Keep dust and wiping water out of the electronics bay in the robot's base. A flat steel panel, 700 x 160 mm with 8 mm corners and 3 mm thick, covers a window of 660 x 124 in a milled iron face; your part seals between them. Fourteen M6 screws pass through: six along each long edge at 136 mm pitch, 71 mm from the centreline, and one at the middle of each short edge, 340 mm from the centre.

The screws are drawn up until panel and iron are 2 mm apart. The panel comes off for repairs and goes back with the same seal, which should stay on the panel meanwhile.

A thin panel on screws 136 mm apart can't press hard between them, so the seal has to be soft. I choose closed-cell EPDM foam: it yields easily, and its cells don't soak up water. At 3 mm free thickness it is squeezed by a third in the 2 mm gap, which leaves something for a slightly bowed panel.

The shape is one closed frame, 700 x 160 outside and 18 mm wide, with no joints to leak. That width leaves 5.7 mm of foam on both sides of the 6.6 mm screw holes along the long edges, and at least 4.7 mm at the short ones. It is laser cut from sheet, holes included, so it needs no tool. Glue on the panel's side keeps it in place when the panel comes off.

CAD program (CadQuery, mm):

```python
"""Panel gasket."""

import cadquery as cq

COVER_GASKET = 3
CLEAR = {3: 3.4, 4: 4.5, 5: 5.5, 6: 6.6, 8: 9, 10: 11, 12: 13.5, 16: 17.5, 20: 22, 24: 26}
PANEL_W, PANEL_H = 700, 160


def rim_screws(width, length, count):
    """Round a gasketed cover: so many along each long edge, and one in the middle of each short one."""
    return [
        *((width * (k / (count - 1) - 0.5), j * length / 2) for k in range(count) for j in (-1, 1)),
        *((i * width / 2, 0) for i in (-1, 1)),
    ]


PANEL_SCREWS = rim_screws(PANEL_W - 20, PANEL_H - 18, 6)

GASKET_W = 18


def cover_outline(width, length, inset=0):
    return cq.Sketch().rect(width - 2 * inset, length - 2 * inset).vertices().fillet(8).reset()


opening = (
    cq.Workplane("XY")
    .placeSketch(cover_outline(PANEL_W, PANEL_H, GASKET_W))
    .extrude(COVER_GASKET)
)

result = (
    cq.Workplane("XY")
    .placeSketch(cover_outline(PANEL_W, PANEL_H))
    .extrude(COVER_GASKET)
    .cut(opening)
    .faces(">Z")
    .workplane(origin=(0, 0, COVER_GASKET))
    .pushPoints(PANEL_SCREWS)
    .hole(CLEAR[6])
)
```
